This block ends the shank rod of a leg exoskeleton and holds the passive ankle hinge. Origin: hinge axis, at the block's inner face; x points to the foot, y to the front, z outward.

- Rod: 10 mm, along −x at z 7.5, ending at x −13, with cross holes for M3 at x −19, −29 and −39.
- Hinge, inner side: a flanged bush 6 × 8 × 8 with its 1 mm flange on the inner face, then the foot's knuckle.
- Hinge, outer side: a 13 × 1.5 washer, three disc springs of 12.5 mm at 0.5 mm each, then a screw head. From knuckle to head is 12 mm.
- A 4 mm pin of the knuckle, 8.5 mm from the axis, reaches to z 4. It must swing from −x by 55° to the front and 45° to the rear, then stop.
- Spring force 145 N; no body weight.
- Light; six a year.

The hinge's stack decides the heights. Of the 12 mm between knuckle and screw head, flange, washer and springs take 1 + 1.5 + 1.5, so their floor lies at z = 8. A 13.5 mm recess is sunk to it from the outer face of a 15 mm thick block. An 8 mm hole takes the bush.

The rod enters a seat of 10.1 mm, 32.5 mm deep, which is bored while the block is still solid. Three 3.2 mm cross holes match the rod's. The block is 22 mm wide and rounded about the hinge.

The stop is a curved slot in the inner face, 4.2 mm wide on the 8.5 mm radius and spanning 100 degrees. At 4.5 mm deep it clears the pin's end by 0.5 mm. It also stays 1.9 mm short of the rod's seat.

Two pockets of 28 × 3.4 mm, 11 mm deep, lighten the flanks beside the rod. Everything is milled from 6061, from two sides after the rod's seat.

The model, in build123d:

```python
"""Ankle block."""

from math import cos, radians, sin
from build123d import *

KNEE_TO_ANKLE = 409
TOES_UP, TOES_DOWN = 45, 55  # more than an ankle does, so the wearer never loads the stop
LEAD_IN = 0.5
EDGE = 0.3
ROD_D = 10
ROD_END = 396
ANKLE_L, ANKLE_W, ANKLE_H, ANKLE_SCREW_X = 45, 22, 15, (-39, -29, -19)
PIVOT_L = 12
BUSH_D = 8
BUSH_FLANGE = 1
PIVOT_RECESS = 13.5
THRUST_T = 1.5
ANKLE_DISC, ANKLE_DISCS = (6.2, 12.5, 0.35, 0.8, 0.5), 3  # C 12.5: squeezed 0.9 in all, 145 N, and still 120 N after 0.3 of wear
PIVOT_FLOOR = PIVOT_L - BUSH_FLANGE - THRUST_T - ANKLE_DISCS * ANKLE_DISC[-1]
STOP_R = 8.5
STOP_SLOT = 4.2
STOP_DEPTH = 4.5
ANKLE_POCKET, ANKLE_POCKET_AT = (28, 3.4, 11), (-28, 7.9)  # lightening
MIN_Z = (Align.CENTER, Align.CENTER, Align.MIN)
MAX_Z = (Align.CENTER, Align.CENTER, Align.MAX)
UNDER = Rot(180, 0, 0)


def polar(r, angle):
    return r * cos(radians(angle)), r * sin(radians(angle))


def hole(d, depth, lead_in=0):
    """Sinks a hole against z at the current locations."""
    Cylinder(d / 2, depth, align=MAX_Z, mode=Mode.SUBTRACT)
    if lead_in:
        Cone(d / 2, d / 2 + lead_in, lead_in, align=MAX_Z, mode=Mode.SUBTRACT)


def arc(r, start, span):
    return Edge.make_three_point_arc(*(polar(r, start + span * share) for share in (0, 0.5, 1)))


def rounded_outline(corners):
    """A face from corners (x, y, radius)."""
    with BuildSketch() as sketch:
        with BuildLine():
            Polyline([c[:2] for c in corners], close=True)
        make_face()
        for x, y, radius in corners:
            if radius:
                fillet(sketch.vertices().sort_by_distance((x, y, 0))[0], radius)
    return sketch.sketch


ROD_SEAT = ANKLE_L - KNEE_TO_ANKLE + ROD_END + 0.5
STOP_ARC = (180 - TOES_DOWN, TOES_DOWN + TOES_UP)


def stop_slot():
    with BuildSketch() as sketch:
        SlotArc(arc(STOP_R, *STOP_ARC), STOP_SLOT)
    return sketch.sketch


def ankle_pockets():
    with BuildSketch() as sketch:
        with Locations([(ANKLE_POCKET_AT[0], side * ANKLE_POCKET_AT[1]) for side in (-1, 1)]):
            SlotOverall(*ANKLE_POCKET[:2])
    return sketch.sketch


with BuildPart() as part:
    extrude(rounded_outline([(-ANKLE_L, -ANKLE_W / 2, 1), (0, -ANKLE_W / 2, 0), (0, ANKLE_W / 2, 0), (-ANKLE_L, ANKLE_W / 2, 1)]), ANKLE_H, dir=(0, 0, 1))
    Cylinder(ANKLE_W / 2, ANKLE_H, align=MIN_Z)
    with Locations((0, 0, ANKLE_H)):
        hole(PIVOT_RECESS, ANKLE_H - PIVOT_FLOOR)
    with Locations(UNDER):
        hole(BUSH_D, ANKLE_H, EDGE)
    with Locations(Pos(-ANKLE_L, 0, ANKLE_H / 2) * Rot(0, -90, 0)):
        hole(ROD_D + 0.1, ROD_SEAT, LEAD_IN)
    with Locations([(x, 0, ANKLE_H) for x in ANKLE_SCREW_X]):
        hole(3.2, ANKLE_H)
    extrude(stop_slot(), STOP_DEPTH, dir=(0, 0, 1), mode=Mode.SUBTRACT)
    extrude(ankle_pockets(), ANKLE_POCKET[2], dir=(0, 0, 1), mode=Mode.SUBTRACT)

result = part.part
```
